- Sits on top of a hanging scale's round case and takes the pull of the weighing springs from a zero-setting knob to the two legs of the hanger.
- Datum: the case's axis, heights upward. The case is 107.5 mm in outside radius and 54 mm wide. Trim rings round both its edges stand 0.8 mm proud and leave 37 mm free between them.
- Knob: flat seat 14.5 mm across, at height 112, on the centre line. It turns there under load; its M6 screw passes through.
- A stop nut, 10 mm across flats, comes up from below and must be stopped at height 110.5.
- Hanger legs: 26.5 mm either side, 7.5 mm thick with M5 ends; spacing scatters by 0.6 mm. They press down at height 108.5.
- Spacers 10 mm across support it from below at height 107, under each leg.
- Knob force: 107 N at full load, 140 N in overload.
- It should hide the case's top openings, which reach 32 mm from the centre.
- Visible and handled; 30,000 a year.

Three flat seats are needed on a round case, so the saddle is a curved plate with three raised bosses. It is blanked from 1.5 mm DC01, pressed to the 107.5 mm radius, then trimmed and pierced so that the holes stay true. Chrome suits a part that is seen and touched.

The sheet thickness also sets the heights: 110.5 below and 112 above at the knob, 107 and 108.5 at the legs. The knob boss is 18 mm across and the leg bosses 12, which leaves flats of about 16 and 10 mm after their rounded edges. Their sides slope at 40°, an easy draw.

As a flat strip it would see 140 × 53 / 4 / 10.7 = 173 MPa beside the 6.4 mm centre hole. The boss deepens that section and lowers the stress. The leg holes are 5.8 mm for the spacing scatter. At 84 × 35 mm the plate covers the openings and stays 1 mm clear of each trim ring.

The part in CadQuery (millimetres):

```python
"""Saddle."""

from math import radians, tan
import cadquery as cq

SHEET = 1.5  # the saddle's thickness
M6_CLEAR = 6.4
DRUM_R = 107.5
FRAME_TOP = 97
LOOP_X = 26.5
SPACER_L = 10
LOOP_HOLE = 5.8  # ISO 273 coarse for M5: the bent legs' spacing scatters by 0.6
LOOP_FOOT = FRAME_TOP + SPACER_L + SHEET
SADDLE_L = 84
SADDLE_W, SADDLE_CORNER = 35, 9
KNOB_Z, KNOB_BOSS_D, LEG_BOSS_D, BOSS_SLOPE = 112, 18, 12, 40


def saddle_form(lift):
    """All that lies under the saddle's underside (lift 0) or under its top (lift SHEET)."""
    widen, depth = (lift - SHEET) * tan(radians(BOSS_SLOPE / 2)), 10
    form = cq.Workplane("XZ").circle(DRUM_R + lift).extrude(SADDLE_W, both=True)
    for x, z, d in (0, KNOB_Z, KNOB_BOSS_D), (-LOOP_X, LOOP_FOOT, LEG_BOSS_D), (LOOP_X, LOOP_FOOT, LEG_BOSS_D):
        r = d / 2 + widen
        boss = (
            cq.Workplane("YZ", origin=(x, 0, z - SHEET + lift))
            .polyline([(0, 0), (r, 0), (r + depth / tan(radians(BOSS_SLOPE)), -depth), (0, -depth)])
            .close()
            .revolve(360, (0, 0), (0, 1))
            .edges(">Z")
            .fillet(1 + lift)
        )
        form = form.union(boss)
    return form.edges("%BSPLINE").fillet(2 * SHEET - lift)


outline = (
    cq.Workplane("XY")
    .box(SADDLE_L, SADDLE_W, KNOB_Z, centered=(True, True, False))
    .edges("|Z")
    .fillet(SADDLE_CORNER)
    .faces(">Z")
    .workplane(origin=(0, 0, KNOB_Z))
    .hole(M6_CLEAR)
    .pushPoints([(-LOOP_X, 0), (LOOP_X, 0)])
    .hole(LOOP_HOLE)
)

saddle = saddle_form(SHEET).cut(saddle_form(0)).intersect(outline)

result = saddle
```
